Protein gels are photographed from above on an even white background. Design the removable tray they lie on: gels up to 120 × 120 mm, 6 mm thick, wet. It is wiped with water or 70% ethanol. 800 a year.

In use it hangs in a ledge inside a chamber. Datum: the optical axis and the ledge's top.
- Ledge: 1.5 mm sheet with an opening 298 mm wide and 158 mm deep. Front and back are open, but for 9 mm at each corner.
- Chamber walls: x = ±158 mm.
- Lens: 308 mm up; it focuses no nearer than 300 mm.

When not in use it lies on the chamber's floor, under a drawer that slides out 11 mm above that floor. Screw ends 54 mm off the centreline hang 2.4 mm lower. The user takes it by its front edge with a gloved hand.

Wet gels and ethanol call for a plastic that neither harms. White PP does, and the colour goes right through, so scratches stay white. It is injection-moulded with 2 mm walls and 1° draft.

The pan is 296 × 156 mm outside and 7 mm high, with 1 mm of play all round in the ledge's opening. Its flat floor is about 150 mm from front to back, so a 120 mm gel lies clear of the rim, which holds the liquid.

Two ears at the short sides reach out 9 mm and lap the ledge by 8 mm. They leave 1 mm to the chamber's walls. Hung from them, the floor's surface lies 3 mm below the ledge's top. The top of a 6 mm gel is then 305 mm from the lens, just inside its focus.

A 50 mm wide grip stands out 14 mm in front, with a 2.5 mm bead for gloved fingers. Over the bead the tray is 9.5 mm high, so the drawer passes above it with 1.5 mm to spare.

The part in CadQuery (millimetres):

```python
"""White tray. A shallow pan that hangs in the ledge's opening by two ears, with a beaded grip in front.

The origin is on the optical axis, at the underside of the floor; the ledge's top is at z = 5, and the front looks to -y.
"""

import cadquery as cq

UP = (0, 0, 1)
DOWN = (0, 0, -1)
RIGHT = (1, 0, 0)
TRAY, TRAY_T, TRAY_EAR, TRAY_GRIP = (296, 156, 7), 2, 9, (50, 14)


def plate(w, h, t, r, point, way=DOWN):
    """A rounded plate that grows from that point the given way, with 1 degree of draft."""
    outline = cq.Sketch().rect(w, h).vertices().fillet(r)
    return cq.Workplane(cq.Plane(point, RIGHT, way)).placeSketch(outline).extrude(t, taper=1)


def tray_body(inset=0):
    w, h, top = TRAY
    body = plate(w - 2 * inset, h - 2 * inset, top - inset, 6 - inset, (0, 0, top))
    return body.faces("<Z").edges().fillet(3 - inset)


(w, h, top), (grip, reach) = TRAY, TRAY_GRIP
result = (
    tray_body()
    .union(plate(w + 2 * TRAY_EAR, h - 16, TRAY_T, 3, (0, 0, top)))
    .union(plate(grip, 2 * reach, TRAY_T, 3, (0, -h / 2, top)))
    .union(plate(grip - 4, TRAY_T, 2.5, 0.8, (0, 1.5 - h / 2 - reach, top), UP))
    .cut(tray_body(TRAY_T))
)
```
